Inside the robot's turret the cable harness comes up the vertical axis and twists ±170°. It needs a fixed hold at the top of its run, and one branch needs a second hold beside it.

All positions are from the midpoint between two M4 threads in the top of a cast pillar, x forward, y left. The threads are at y ±8 and 9 mm deep; the pillar's face is 18 by 34 mm. The vertical axis passes through x −18, y −80, where the bought bush needs a 28 mm hole. The branch's bush needs a 24 mm hole at x 14, y −130.

A guard tube, 70 mm outside and 60 mm inside, stands round the vertical axis. Its open top is level with the pillar's face and must be closed against dust and stray wires. The harness pulls with less than 10 N. The yearly quantity is 400.

Pillar and guard tube end at the same height, so a single flat plate can be both cable hold and lid. It is laser-cut from 4 mm S235, with no bend.

Round the vertical axis the plate widens to cover the whole 70 mm tube end, with at least 1 mm over. The tube also supports it there against a downward pull. Beyond it a lobe carries the branch's hole with 6 mm of metal round its outer side. Toward the pillar the plate narrows to 18 mm, enough for the two 4.5 mm screw holes.

An upward pull of 10 N at the branch acts 122 mm from the nearer screw. Across that hole 13.5 mm of width remains, so the stress is 1,220 Nmm / 36 mm³ = 34 MPa. The edges are tumbled because cables lie against them, and the plate is zinc-plated.

CAD program (CadQuery, mm):

```python
"""Tie bar."""

import cadquery as cq

CLEAR = {3: 3.4, 4: 4.5, 5: 5.5, 6: 6.6, 8: 9, 10: 11, 16: 18}
BRACKET_THICK = 4
TRUNK_BUSH_HOLE = 28
BRANCH_BUSH_HOLE = 24

TIE_BAR = (18, 80)
TIE_BAR_HOLES, TUB_BUSH = [(0, -8), (0, 8)], (-TIE_BAR[0], -TIE_BAR[1])
BRANCH_BUSH = (TUB_BUSH[0] + 32, TUB_BUSH[1] - 50)  # it keeps the arm's branch out of the lower arm's way

# corners of the outline: x, y, radius
corners = [
    (-54, -116, 34),
    (-5, -116, 6),
    (-5, -148, 18),
    (32, -148, 18),
    (32, -110, 20),
    (9, -22, 10),
    (9, 16, 5),
    (-9, 16, 5),
    (-9, -44, 8),
    (-54, -44, 34),
]
thick = BRACKET_THICK

piece = cq.Workplane("XY").polyline([(x, y) for x, y, _ in corners]).close().extrude(thick)
for x, y, radius in corners:
    piece = piece.edges("|Z").edges(cq.selectors.NearestToPointSelector((x, y, thick / 2))).fillet(radius)

result = (
    piece.faces(">Z")
    .workplane(origin=(0, 0, 0))
    .pushPoints(TIE_BAR_HOLES)
    .hole(CLEAR[4])
    .pushPoints([TUB_BUSH])
    .hole(TRUNK_BUSH_HOLE)
    .pushPoints([BRANCH_BUSH])
    .hole(BRANCH_BUSH_HOLE)
)
```
